Two posts hold a grip bar in front of a shaker's acrylic hood. Acrylic cracks under a tightened screw, so the post must also keep the screw's force off the panel. Distances are from the panel's outer face.

- Panel: 8 mm thick, with 7.2 mm holes 240 mm apart.
- Bar: flat seats 24 mm out, each in a 10 mm round recess with an M4 thread. The bar's axis is 28 mm out.
- Inside the hood, an M4 screw with a 12 x 1 mm steel washer comes through from behind. Between that washer and the panel lies a silicone washer, 6.5 x 12 x 3 mm, to be squeezed to 2.4 mm.
- Load: 25 N at the hand in any direction. At the bar's end, 35 mm beyond a post, this puts 29 N on that post.
- In use the panel averages up to 55 °C and grows; the steel bar stays near 20 °C.
- Wet wiping. 3,000 posts a year.

The screw has to be tight on metal while the panel is held only softly. So the post has a neck that passes through the panel and ends 10.4 mm behind its outer face: 8 mm of acrylic plus 2.4 mm of squeezed silicone. The steel washer stops on the neck, and only the silicone presses the panel against the post.

The neck is 6.5 mm across in a 7.2 mm hole, so it has 0.35 mm all round. Over 240 mm and 35 K, acrylic grows about 0.59 mm at 70 millionths per kelvin, or 0.29 mm at each post, which the play just takes.

In front, the post is 9.5 mm across, which fits the bar's 10 mm recess and leaves a shoulder against the panel. It is 24 mm long, to the bar's seat. A 4.5 mm bore lets the M4 screw through.

At the panel the neck bends under 29 x 28 = 812 N mm, about 39 MPa without counting the screw. Stainless bar, turned neck first and parted off, carries that easily.

The part in CadQuery (millimetres):

```python
"""Handle post."""

import cadquery as cq

CLEAR = {3: 3.4, 4: 4.5, 5: 5.5, 6: 6.6}
HOOD_T = 8
HANDLE_POST = 24
HANDLE_NECK = 6.5
HANDLE_PAD = 3
NECK_L = HOOD_T + 0.8 * HANDLE_PAD

post = (
    cq.Workplane("XY")
    .circle(9.5 / 2)
    .extrude(HANDLE_POST)
    # keeps the screw's pull off the acrylic
    .union(cq.Workplane("XY").circle(HANDLE_NECK / 2).extrude(-NECK_L))
    .cut(
        cq.Workplane("XY", origin=(0, 0, -NECK_L))
        .circle(CLEAR[4] / 2)
        .extrude(NECK_L + HANDLE_POST)
    )
)

result = post
```
